- Closes the top of a rolling inspection station's frame, carries a tooling plate above and valves below. Indoor factory; 12 a year.
- Datum: centre, mm. Frame 700 square; its rails reach 41 inwards. M8 threads in the legs at (±329.4,±329.4).
- Above: four 30 mm standoffs with M8 threads at (±280,±280), carrying 80 kg together.
- Lines pass through: 40 mm at (275,-20); 11 mm at (-288,-218), (-288,297); 22 mm at (-2,-172), (-160,-172), (-288,-10), (-126,120), (-126,289).
- M8 screws with 13 mm heads pass upwards at x -225 and 40, y -132 and 32.
- Units hang below on M3 screws, 7 mm deep: (186,-28), (186,-12), (84,46), (100,46), (-1,244), (-1,228), (-1,88), (-1,72), (39,134), (81,170).
- And on M4 screws, up to 10 mm deep: (-215,145), (-215,265), (-175,-250), (-55,-250), (-35,-100), (85,-100), (166,200), (166,136), (166,-192), (166,-256), (108,-100). The last one holds the earth tag and needs bare metal under it.
- Light enough for two people to lift.

The plate has to take small threads anywhere on its underside and still be lifted by hand. In 6061 at 20 mm it weighs 700 x 700 x 20 x 2.7 = 26.5 kg; steel would be near 77 kg. It is milled and drilled from plate, then anodised. Anodising insulates, so a spot 10 mm across round the earth screw's hole at (108,-100) is masked on the underside. The mask has no shape to model, so a note in the program gives its place and size, and the order to the anodiser repeats them.

The standoffs stand only 70 mm from the legs, so their 80 kg bends the plate little. Leg screws sink from above and standoff screws from below, inside the rails, in 8.5 mm deep counterbores. That leaves 11.5 mm of metal under each head and keeps both faces flat. The standoff at (-280,280) covers 1.7 mm of the 11 mm hole at (-288,297); the 9.3 mm left open is enough for the one 4 mm lead that passes there.

The M3 threads are 9 mm deep and the M4 threads 12 mm. Both are blind, so the top face stays closed over the valves. The four holes for the upward screws are 16 mm, which lets a 13 mm head and its key through. The corners are chamfered by 4 mm.

CAD program (CadQuery, mm):

```python
"""Cart top. The origin is the middle of its underside, Z up."""

import math
import cadquery as cq

PITCH = {3: 0.5, 4: 0.7, 5: 0.8, 6: 1, 8: 1.25, 10: 1.5, 16: 1.5}
TAP_DRILL = {3: 2.5, 4: 3.3, 5: 4.2, 6: 5, 8: 6.8, 10: 8.5, 16: 14.5}
CLEARANCE = {3: 3.4, 4: 4.5, 5: 5.5, 6: 6.6, 8: 9, 10: 11}
COUNTERBORE = {5: (9.5, 5.3), 6: (11, 8), 8: (14, 8.5)}
DRILL_POINT = 118
CART, FRAME_TOP = 700, 700
TUBE = 41.275
LEG_AT = (CART - TUBE) / 2
TOP_T = 20
PLATE_CORNER = 4
STANDOFF_AT = 280
HEAD_Y = -20
COLUMN_X = 275
HOSE_WAY = 40
SENSOR_SLOT_Y = -10
NEST_SCREWS = [(x, y) for x in (-225, 40) for y in (-132, 32)]
NEST_KEY_HOLE = 16  # the nest's screws and their key pass through the cart top
POST_X = -118
GUSSET_T = 10
BOX_X = -312
LONG_BOX_Y, LONG_BOX_HOLE = -274, (24, 56)
SHORT_BOX_Y, SHORT_BOX_HOLE = 313, (24, -16)
BOX_CABLE_HOLE = 11


def under(x, y, angle=0):
    """A hanging unit's place in the station, Z down, with heights from the floor; the plate takes only x and y from it."""
    return cq.Location((x, y, FRAME_TOP), (0, 0, 1), angle) * cq.Location((0, 0, 0), (1, 0, 0), 180)


HEAD_VALVE_AT, DUMP_AT, DISTRIBUTOR_AT = under(195, HEAD_Y, 90), under(92, 37), under(60, 152)
VALVES_AT = [under(-10, y, -90) for y in (236, 80)]
VALVE_SCREWS = [(-8, -9), (8, -9)]
DISTRIBUTOR_EARS = [(-21, 18), (21, -18)]
JUNCTIONS_AT = [under(-215, 205, 90), under(-115, -250, 180), under(25, -100, 180)]
JUNCTION_SCREWS = (-60, 60)
PANELS_AT = [under(150, y) for y in (168, -224)]
PANEL_SCREWS = [(16, -32), (16, 32)]
BOND_AT = under(108, -100, -90)  # earth screw: a spot 10 across round its hole is masked from anodising on the underside
LINE_X = POST_X - GUSSET_T / 2 - 3
LINE_HOLE = 22
BUTTON_WAYS = [
    (BOX_X + hole[0], y + hole[1])
    for y, hole in ((LONG_BOX_Y, LONG_BOX_HOLE), (SHORT_BOX_Y, SHORT_BOX_HOLE))
]
SENSOR_WAYS = [(-2, -172), (-160, -172), (-288, SENSOR_SLOT_Y)]
STAMP_LINES, PROBE_LINES = 120, 289
LINE_WAYS = [*SENSOR_WAYS, (LINE_X, STAMP_LINES), (LINE_X, PROBE_LINES)]


def spot(place, x=0, y=0):
    return (place * cq.Location((x, y, 0))).toTuple()[0][:2]


VALVE_SCREWS_AT = [spot(valve, *p) for valve in (HEAD_VALVE_AT, DUMP_AT, *VALVES_AT) for p in VALVE_SCREWS]
EAR_SCREWS_AT = [spot(DISTRIBUTOR_AT, *p) for p in DISTRIBUTOR_EARS]
JUNCTION_SCREWS_AT = [spot(box, x) for box in JUNCTIONS_AT for x in JUNCTION_SCREWS]
PANEL_SCREWS_AT = [spot(panel, *p) for panel in PANELS_AT for p in PANEL_SCREWS]


def point_length(d):
    return d / 2 / math.tan(math.radians(DRILL_POINT / 2))


def tapped(m, points, length):
    """Blind tapped holes going up from the underside."""
    d = TAP_DRILL[m]
    depth = length + math.ceil(2.5 * PITCH[m])
    hole = (
        cq.Workplane("XZ")
        .polyline([
            (0, 0), (m / 2, 0), (m / 2, length), (d / 2, length),
            (d / 2, depth), (0, depth + point_length(d)),
        ])
        .close()
        .revolve(360, (0, 0), (0, 1))
        .val()
    )
    return cq.Workplane("XY").pushPoints(points).eachpoint(lambda loc: hole.moved(loc))


top = (
    cq.Workplane("XY")
    .box(CART, CART, TOP_T, centered=(True, True, False))
    .edges("|Z")
    .chamfer(PLATE_CORNER)
)

# legs, hoses, cables and nest screws
top = (
    top.faces(">Z")
    .workplane(origin=(0, 0, 0))
    .rarray(2 * LEG_AT, 2 * LEG_AT, 2, 2)
    .cboreHole(CLEARANCE[8], *COUNTERBORE[8])
    .pushPoints([(COLUMN_X, HEAD_Y)])
    .hole(HOSE_WAY)
    .pushPoints(BUTTON_WAYS)
    .hole(BOX_CABLE_HOLE)
    .pushPoints(LINE_WAYS)
    .hole(LINE_HOLE)
    .pushPoints(NEST_SCREWS)
    .hole(NEST_KEY_HOLE)
)

# standoffs, screwed from the underside
top = (
    top.faces("<Z")
    .workplane(origin=(0, 0, 0))
    .rarray(2 * STANDOFF_AT, 2 * STANDOFF_AT, 2, 2)
    .cboreHole(CLEARANCE[8], *COUNTERBORE[8])
)

# hanging units
top = top.cut(tapped(3, VALVE_SCREWS_AT + EAR_SCREWS_AT, 9))
top = top.cut(tapped(4, [*JUNCTION_SCREWS_AT, *PANEL_SCREWS_AT, spot(BOND_AT)], 12))

result = top
```
